Four battery packs, 10 kg together, ride on the upper deck of a hexacopter's body. Design that deck. Origin mid-body, x to the nose; r is radius in mm.
- Packs: 200 × 262 mm in plan, in a thin tray; up to 8.5 g in a hard landing. Tray nuts: M3 clinch, 4.2 mm holes, 218 × 36.
- Two 25 mm straps pass round all packs at x ±44.
- Six arm sockets at 30° + k·60°: M4 at r 147 and 216.5, ±20 mm sideways; mouth at r 226. Each pushes inward with up to 2.0 kN.
- Bulkheads at 45° + k·90°: M4 at r 152, 161, 170 and 198. Two aluminium angles, 20 × 20 × 1.5 mm, lie on the deck along its left and right sides; each shares the side socket's screws at r 147 and the bulkheads' at r 198.
- Canopy posts: M4 at (±112, ±50). Antenna mast: M10 at (−140, 0). Posts and mast stand on two 4 mm aluminium bridges, which lie on the deck at nose and tail, from socket to socket, and share the sockets' screws at r 147.
- Pack leads: 34 mm grommet holes at (166, 44) and (172, 4), and the same turned by 180°.
- 100 a year; mass counts against payload.

Six inward pushes squeeze this deck, and a closed ring carries them. I cut it by laser from 1.5 mm 6061-T6 and anodise it. Each M4 screw brings 500 N, which is 83 MPa of bearing pressure on 4 × 1.5 mm.

The middle of a whole deck would carry over a third of the squeeze, but the ring can take it all. Each side of it then carries 2.0 kN, about 16 MPa at the tail, where the lead and mast holes leave 82 × 1.5 mm. Bare sheet, 125 mm wide and pinned over the 112 mm between the sockets' inner screws, would buckle there at about 1.9 kN; the bridge, 25 × 4 mm, adds over 5 kN. The other four sides narrow to 88 mm at the opening's corners and span 98 mm from bulkhead to side socket, where bare sheet would buckle at about 1.8 kN; the angle there adds over 5 kN too. So a 168 × 218 mm opening with 40 mm corners takes the middle out and saves about 140 g. The packs still overlap its edge by 16 mm at each end and 22 mm at each side, so their weight lands on the ring through the tray.

The strap slots are 3 mm wide and start in line with the packs' sides, at y ±131, so the straps pull nearly straight down. Along each socket a 50 × 40 mm window lies between the screw rows, where the socket carries the load.

The outer edge ends at r 225.5, just behind the socket mouths, in flats about 53 mm wide.

The part in build123d (millimetres):

```python
"""Battery floor."""

import math
from build123d import *

ARM_ANGLES = [30 + 60 * k for k in range(6)]
LEG_ANGLES = [45 + 90 * k for k in range(4)]
HUB_R = 226
CLEAR = {2.5: 2.7, 3: 3.4, 4: 4.5, 5: 5.5, 6: 6.6}
CLINCH_HOLE = 4.2  # for M3 self-clinching nuts and standoffs
CANOPY_POSTS = [(112, 50), (112, -50), (-112, 50), (-112, -50)]
SOCKET_L = 84
SOCKET_SCREW_X = (-9.5, 5 - SOCKET_L)
SOCKET_SCREW_Y = 20
SOCKET_SCREWS = [(x, s * SOCKET_SCREW_Y) for x in SOCKET_SCREW_X for s in (1, -1)]
FLOOR_T = 1.5
DECK_END_W = 56
FLOOR_OPENING = (168, 218)
BEAM_SCREW_R = 198
PACK_SIZE, PACK_GAP = (200, 64, 91), 2
PACKS_W = 4 * PACK_SIZE[1] + 3 * PACK_GAP
BATTERY_TRAY_SCREWS = (218, 36)
STRAP_X = 44
STRAP_W = 25
LEAD_HOLES = [(166, 44), (172, 4)]
LEAD_HOLE_D = 34
GNSS_X = -140
GNSS_THREAD = 10
BULKHEAD_SCREW_X = (152, 161, 170)


def polar(radius, angle):
    return radius * math.cos(math.radians(angle)), radius * math.sin(math.radians(angle))


def turned(point, angle):
    """A point of the plan, turned about the middle of the craft."""
    return tuple(Vector(*point).rotate(Axis.Z, angle))[:2]


def grid(pitches):
    return [(sx * pitches[0] / 2, sy * pitches[1] / 2) for sx in (1, -1) for sy in (1, -1)]


def outline(corners, radius=0):
    """A polygon, its corners rounded."""
    twice_area = sum(a[0] * b[1] - a[1] * b[0] for a, b in zip(corners, [*corners[1:], corners[0]]))
    with BuildSketch() as sketch:
        Polygon(*(corners if twice_area > 0 else corners[::-1]), align=None)
        if radius:
            fillet(sketch.vertices(), radius)
    return sketch.sketch


def in_bay(angle, x, y=0):
    return turned((x, y), angle)


DECK_SOCKET_HOLES = [in_bay(a, HUB_R + x, y) for a in ARM_ANGLES for x, y in SOCKET_SCREWS]
BULKHEAD_HOLES = [in_bay(a, x) for a in LEG_ANGLES for x in BULKHEAD_SCREW_X]
BATTERY_LEAD_HOLES = [turned(place, a) for a in (0, 180) for place in LEAD_HOLES]


def deck_outline():
    """What both decks share: the outline, the sockets' screws and a window along each socket."""
    with BuildSketch() as sketch:
        add(outline([in_bay(a, HUB_R - 0.5, s * DECK_END_W / 2) for a in ARM_ANGLES for s in (-1, 1)], 6))
        with Locations(*DECK_SOCKET_HOLES):
            Circle(CLEAR[4] / 2, mode=Mode.SUBTRACT)
        with PolarLocations(HUB_R - SOCKET_L / 2 - 1, 6, ARM_ANGLES[0]):
            RectangleRounded(50, 40, 10, mode=Mode.SUBTRACT)
    return sketch.sketch


def strap_slots(places, width):
    with BuildSketch() as sketch:
        with Locations(*[(x, s * (width / 2 + 1.5)) for x in places for s in (1, -1)]):
            SlotCenterToCenter(STRAP_W, 3)
    return sketch.sketch


with BuildPart() as floor:
    with BuildSketch():
        add(deck_outline())
        RectangleRounded(*FLOOR_OPENING, 40, mode=Mode.SUBTRACT)  # what is left is a ring, which the arms' thrust squeezes
        add(strap_slots((STRAP_X, -STRAP_X), PACKS_W), mode=Mode.SUBTRACT)
        with Locations(*BATTERY_LEAD_HOLES):
            Circle(LEAD_HOLE_D / 2, mode=Mode.SUBTRACT)
        with Locations(*grid(BATTERY_TRAY_SCREWS)):
            Circle(CLINCH_HOLE / 2, mode=Mode.SUBTRACT)
        with Locations(*CANOPY_POSTS, *BULKHEAD_HOLES, *[polar(BEAM_SCREW_R, a) for a in LEG_ANGLES]):
            Circle(CLEAR[4] / 2, mode=Mode.SUBTRACT)
        with Locations((GNSS_X, 0)):
            Circle(GNSS_THREAD / 2 + 0.25, mode=Mode.SUBTRACT)
    extrude(amount=FLOOR_T)

result = floor.part
```
